Design the link of a small robot's track: 288,000 a year, 8 mm pitch, hinged on 1.2 mm steel pins, 42.5 mm long, whose outer 3 mm is knurled to 1.35 mm and must grip. Measured across from the link's inner edge, two 2 mm sprocket discs enter at 0.5 to 2.5 and 30.5 to 32.5 mm, with 20 teeth and a 54 mm tip diameter, and push on the hinge; two smooth idler discs, 48.1 mm in diameter, carry the link at 6 to 8 and 25 to 27 mm, at the sprocket's pitch radius of 25.57 mm, and must keep the track from running off sideways. The track pulls up to 13 N, bends 18 degrees at each hinge on the wheels, runs dry on indoor floors, and the same link must serve both sides of the robot.

The quantity pays for a mould, and acetal slides on steel pins without oil. The mould parts on the plane of the pins, and a slide from each edge cores the pin holes.

A cross bar holds the pin in 1.25 mm bores, where only the knurl is tight. Two fingers reach to the next pin with 1.4 mm eyes. The eyes sit at 7.9 mm, so that the play pulls out to the 8 mm pitch. If the narrower eye takes all 13 N, it sees 13 / (3.6 x 1.6) = 2.3 MPa.

The inner disc runs beside the first finger and the outer one in a window. The bridge over that window clears the tooth tips by 0.35 mm. The bar stays solid where the teeth push.

The shoe is 1.2 mm thick, which puts the pins at the pitch radius on the idler. Two horns, 4.7 mm high, run between the idler discs with 0.3 mm to the nearer disc, above a small root fillet.

CAD program (CadQuery, mm):

```python
"""Track link."""

from math import asin, cos, sin
import cadquery as cq

PITCH = 8
LINK_WIDTH, BAR_LENGTH = 44.5, 42.7
BAR_TOP, BAR_WIDTH, BAR_BACK = 3.6, 2.5, 2.5
BAR_RAMP, BAR_END = 6, 1.2
BAR_NOTCHES, NOTCH_WIDTH, NOTCH_DEPTH = (11, 21.5, 31.5), 2.8, 0.7
KNUCKLE_R = 1.5
HINGE_PLAY = 0.2
GROOVE_END, DIMPLE_D, DIMPLE_AT, DIMPLE_FLOOR = 28.6, 1.2, 40.4, 2.2
FINGERS = ((3.1, 9.2, 4.4, 8), (12.6, 20.2, 13.4, 19.2), (23.2, 29.2, 24.2, 28.2), (33.6, 40.2, 34.5, 39.3))  # root from, to; tip from, to
SHOE, SHOE_START, SHOE_END = 1.2, 1.7, 6.3
RIB, RIB_ROOT, RIB_TIP, CROSS_RIB_AT = 0.8, 3, 1.3, 5.2  # ribs no thinner than acetal fills
BRIDGE_WIDTH, BRIDGE_LENGTH, BRIDGE_UNDER = 1.2, 6.8, 2.1
TAB_START, TAB_RIB = 2.1, 0.4
EJECTOR_D, EJECTOR_DEPTH = 2.6, 0.1
HORNS, HORN_HEIGHT, HORN_ROOT, HORN_TIP, HORN_THICK, HORN_LEAN = (9.2, 23.8), 4.7, 3.8, 2.6, 1.8, 0.3
HORN_FILLET = 0.2
DRAINS, DRAIN_D, DRAIN_AT = (11.2, 21.6), 1, 3.2
PIN_D = 1.2
PIN_SLIP = 1.25
PIN_FREE = 1.4
EYE_AT = PITCH - (PIN_FREE - PIN_D) / 2  # moulded short by the hinge's play, so that a pulled track has the sprocket's pitch


def finger_plan(finger, inset=0.0):
    """A finger's outline on the link's x-z plane, or the pocket between its ribs."""
    root_from, root_to, tip_from, tip_to = finger
    start, end = (BAR_BACK, SHOE_END - inset) if inset else (BAR_WIDTH / 2, SHOE_END)
    along = lambda x, root, tip: root + (tip - root) * (x - SHOE_START) / (SHOE_END - SHOE_START)
    return [(start, along(start, root_from, tip_from) + inset), (end, along(end, root_from, tip_from) + inset),
            (end, along(end, root_to, tip_to) - inset), (start, along(start, root_to, tip_to) - inset)]


def window_plan():
    """The opening between the third and the fourth finger, which the outer sprocket disc's teeth enter."""
    third, fourth = finger_plan(FINGERS[2]), finger_plan(FINGERS[3])
    return [third[3], third[2], fourth[1], fourth[0]]


def hinge_rooms():
    """The room under the bar for the two knuckles of the link behind, and between them the groove in which the pin lies."""
    lanes = [(start - HINGE_PLAY, end + HINGE_PLAY) for _, _, start, end in (FINGERS[0], FINGERS[3])]
    room = KNUCKLE_R + HINGE_PLAY
    groove = PIN_FREE / 2
    rooms = (
        cq.Workplane("XY", origin=(0, 0, lanes[0][1]))
        .moveTo(-groove, -2 * room)
        .lineTo(groove, -2 * room)
        .lineTo(groove, 0)
        .threePointArc((0, groove), (-groove, 0))
        .close()
        .extrude(GROOVE_END - lanes[0][1])
    )
    for start, end in lanes:
        rooms = rooms.union(
            cq.Workplane("XY", origin=(0, 0, start))
            .moveTo(-room, -2 * room)
            .lineTo(room, -2 * room)
            .lineTo(room, 0)
            .tangentArcPoint((0, room), relative=False)
            .lineTo(-room, room)
            .close()
            .extrude(end - start)
        )
    return rooms


# Cross bar, with ramped ends and three notches
ramp_r = (BAR_RAMP**2 + (BAR_TOP - BAR_END) ** 2) / (2 * (BAR_TOP - BAR_END))
ramp_mid = asin(BAR_RAMP / ramp_r) / 2
side = (
    cq.Workplane("ZY")
    .moveTo(0, 0)
    .lineTo(0, BAR_END)
    .threePointArc(
        (BAR_RAMP - ramp_r * sin(ramp_mid), BAR_TOP - ramp_r + ramp_r * cos(ramp_mid)),
        (BAR_RAMP, BAR_TOP),
    )
    .lineTo(BAR_LENGTH - BAR_RAMP, BAR_TOP)
    .tangentArcPoint((BAR_LENGTH, BAR_END), relative=False)
    .lineTo(BAR_LENGTH, 0)
    .close()
    .extrude(PITCH, both=True)
)
notches = (
    cq.Workplane("ZY")
    .pushPoints([(z, BAR_TOP) for z in BAR_NOTCHES])
    .rect(NOTCH_WIDTH, 2 * NOTCH_DEPTH)
    .extrude(PITCH, both=True)
)
link = (
    cq.Workplane("XY")
    .polyline([(-KNUCKLE_R, 0), (KNUCKLE_R, 0), (BAR_WIDTH / 2, BAR_TOP), (-BAR_WIDTH / 2, BAR_TOP)])
    .close()
    .extrude(BAR_LENGTH)
    .intersect(side)
    .cut(notches)
)

# Fingers: ribs that fall from the bar to the tips, and the cross ribs between them
fall = (
    cq.Workplane("XY")
    .polyline([(0, 0), (SHOE_END, 0), (SHOE_END, RIB_TIP), (BAR_WIDTH / 2, RIB_ROOT), (0, RIB_ROOT)])
    .close()
    .extrude(LINK_WIDTH)
)
for finger in FINGERS:
    ribs = (
        cq.Workplane("XZ")
        .polyline(finger_plan(finger)).close()
        .polyline(finger_plan(finger, RIB)).close()
        .extrude(-RIB_ROOT)
    )
    link = link.union(ribs.intersect(fall))
for a, b in zip(FINGERS[:2], FINGERS[1:3]):
    cross_rib = (
        cq.Workplane("XZ")
        .moveTo(CROSS_RIB_AT, (a[3] + b[2]) / 2)
        .rect(RIB, b[2] - a[3])
        .extrude(-RIB_ROOT)
    )
    link = link.union(cross_rib.intersect(fall))
link = link.union(
    cq.Workplane("XY", origin=(0, 0, FINGERS[0][0]))
    .polyline([(0, 0), (BAR_BACK, 0), (BAR_WIDTH / 2, RIB_ROOT - RIB / 2), (0, RIB_ROOT - RIB / 2)])
    .close()
    .extrude(FINGERS[2][1] - FINGERS[0][0])
)

# Shoe, with the sprocket's window, the ribbed outer tab and the ejector's mark
first, third, last = finger_plan(FINGERS[0]), finger_plan(FINGERS[2]), finger_plan(FINGERS[3])
tab = (
    cq.Workplane("XZ")
    .moveTo(TAB_START, FINGERS[3][2])
    .rect(SHOE_END - TAB_START, LINK_WIDTH - FINGERS[3][2], centered=False)
    .extrude(SHOE)
)
drains = (
    cq.Workplane("XZ")
    .pushPoints([(DRAIN_AT, z) for z in DRAINS])
    .circle(DRAIN_D / 2)
    .extrude(SHOE)
)
shoe = (
    cq.Workplane("XZ")
    .polyline(first[:2] + third[2:])
    .close()
    .extrude(SHOE)
    .cut(drains)
)
link = (
    link.union(shoe)
    .union(cq.Workplane("XZ").polyline(last).close().extrude(SHOE))
    .union(tab)
)
tab_middle = (TAB_START + SHOE_END) / 2
tab_rib_length = LINK_WIDTH - FINGERS[3][3] + RIB / 2
link = link.union(
    cq.Workplane("XZ", origin=(tab_middle, 0, LINK_WIDTH - tab_rib_length / 2))
    .rarray(SHOE_END - TAB_START - RIB, 1, 2, 1)
    .rect(RIB, tab_rib_length)
    .extrude(-TAB_RIB)
).union(
    cq.Workplane("XZ", origin=(tab_middle, 0, BAR_LENGTH))
    .rect(SHOE_END - TAB_START, RIB)
    .extrude(-TAB_RIB)
)
link = link.cut(
    cq.Workplane("XZ", origin=(PITCH / 2, -SHOE, (FINGERS[3][2] + FINGERS[3][3]) / 2))
    .circle(EJECTOR_D / 2)
    .extrude(-EJECTOR_DEPTH)
)

# Bridge over the window, clear of the tooth's tip
bridge = (
    cq.Workplane("XY", origin=(PITCH / 2, 0, BAR_NOTCHES[2]))
    .box(BRIDGE_WIDTH, BRIDGE_UNDER + RIB, BRIDGE_LENGTH, centered=(True, False, True))
    .cut(cq.Workplane("XZ").polyline(window_plan()).close().extrude(-BRIDGE_UNDER))
)
link = link.union(bridge)

# Knuckles: the bar's own, on which the sprocket's teeth bear, and one at the tip of each outer finger
link = link.union(cq.Workplane("XY").circle(KNUCKLE_R).extrude(BAR_LENGTH)).cut(hinge_rooms())
for _, _, start, end in (FINGERS[0], FINGERS[3]):
    tip = cq.Workplane("XY", origin=(0, 0, start))
    knuckle = tip.moveTo(EYE_AT, 0).circle(KNUCKLE_R).extrude(end - start)
    neck = (
        cq.Workplane("XY", origin=(0, 0, start))
        .moveTo(SHOE_END, -SHOE)
        .rect(EYE_AT - SHOE_END, SHOE + RIB_TIP, centered=False)
        .extrude(end - start)
    )
    link = link.union(knuckle.union(neck))

# Guide horns, which run between the idler's discs
for z in HORNS:
    root = (PITCH / 2, -SHOE, z)
    lean = (
        cq.Workplane("ZY", origin=root)
        .polyline([
            (-HORN_THICK / 2, 0),
            (HORN_THICK / 2, 0),
            (HORN_THICK / 2 - HORN_LEAN, -HORN_HEIGHT),
            (-HORN_THICK / 2 + HORN_LEAN, -HORN_HEIGHT),
        ])
        .close()
        .extrude(PITCH, both=True)
    )
    horn = (
        cq.Workplane("XY", origin=root)
        .polyline([
            (-HORN_ROOT / 2, 0),
            (HORN_ROOT / 2, 0),
            (HORN_TIP / 2, -HORN_HEIGHT),
            (-HORN_TIP / 2, -HORN_HEIGHT),
        ])
        .close()
        .extrude(HORN_THICK / 2, both=True)
        .edges("|Z")
        .edges("<Y")
        .fillet(HORN_TIP / 2)
        .intersect(lean)
    )
    around_root = cq.selectors.BoxSelector(
        (PITCH / 2 - HORN_ROOT / 2 - 0.1, -SHOE - 0.05, z - HORN_THICK / 2 - 0.1),
        (PITCH / 2 + HORN_ROOT / 2 + 0.1, -SHOE + 0.05, z + HORN_THICK / 2 + 0.1),
        boundingbox=True,
    )
    link = link.union(horn).edges(around_root).fillet(HORN_FILLET)

link = link.cut(
    cq.Workplane("XZ", origin=(0, DIMPLE_FLOOR, DIMPLE_AT))
    .circle(DIMPLE_D / 2)
    .extrude(-BAR_TOP)
)

# Bores for the link's own pin, and eyes whose far side bears on the next link's
link = link.cut(
    cq.Workplane("XY").circle(PIN_SLIP / 2).extrude(LINK_WIDTH)
).cut(
    cq.Workplane("XY").moveTo(EYE_AT, 0).circle(PIN_FREE / 2).extrude(LINK_WIDTH)
)

result = link
```
